- Lies between a bevelled block and the angle that holds a zeroing gauge, and gives the gauge's lead a place to be tied.
- Datum: the upper edge of the block's sloping face, distances down the slope. The face is 59 mm long. It has two M6 threads at 16 and 40, 8 mm off the bracket's centre line.
- Gauge angle on top: its foot covers 3 to 53 down the slope and is 40 wide. It shares the two screws.
- Beyond the angle, at least 150 mm of free length for cable ties; pull up to 20 N.
- A round flange of 320 mm radius passes below, nearest at 133 down the slope, 10 mm under the plane of the sloping face.
- Indoor robot, 5 sets a year.

Nothing here needs more than a flat strip, so it is laser-cut from 5 mm S235, tumbled and zinc plated.

It is 40 mm wide, to match the angle's foot, and 225 long. It starts flush with the foot and runs 175 mm past it, which gives the length for ties. About 169 mm of that stands free of the block. With 20 N at the tip the strip sees 20 × 169 / 167 mm³ = 20 MPa and bends 0.4 mm, against 10 mm of room over the flange.

Two 6.6 mm holes, 24 apart and 8 off the centre line, let the angle's M6 screws pass through into the block. The corners are rounded to 3 mm.

The model, in CadQuery:

```python
"""Gauge bracket. x runs down the slope from the middle of the angle's foot, 28 mm below the brief's datum; z = 0 lies on the block's sloping face."""

import cadquery as cq

CLEAR = {3: 3.4, 4: 4.5, 5: 5.5, 6: 6.6, 8: 9, 10: 11, 12: 13.5, 16: 17.5, 20: 22, 24: 25}

GAUGE_STRIP, GAUGE_TAB = (225, 40, 5), 50
TAB_SCREWS = [(-12, 8), (12, 8)]

GAUGE_BRACKET = (
    cq.Workplane("XY")
    .moveTo((GAUGE_STRIP[0] - GAUGE_TAB) / 2, 0)
    .rect(*GAUGE_STRIP[:2])
    .extrude(GAUGE_STRIP[2])
    .edges("|Z")
    .fillet(3)
    .faces(">Z")
    .workplane(origin=(0, 0, 0))
    .pushPoints(TAB_SCREWS)
    .hole(CLEAR[6])
)

result = GAUGE_BRACKET
```
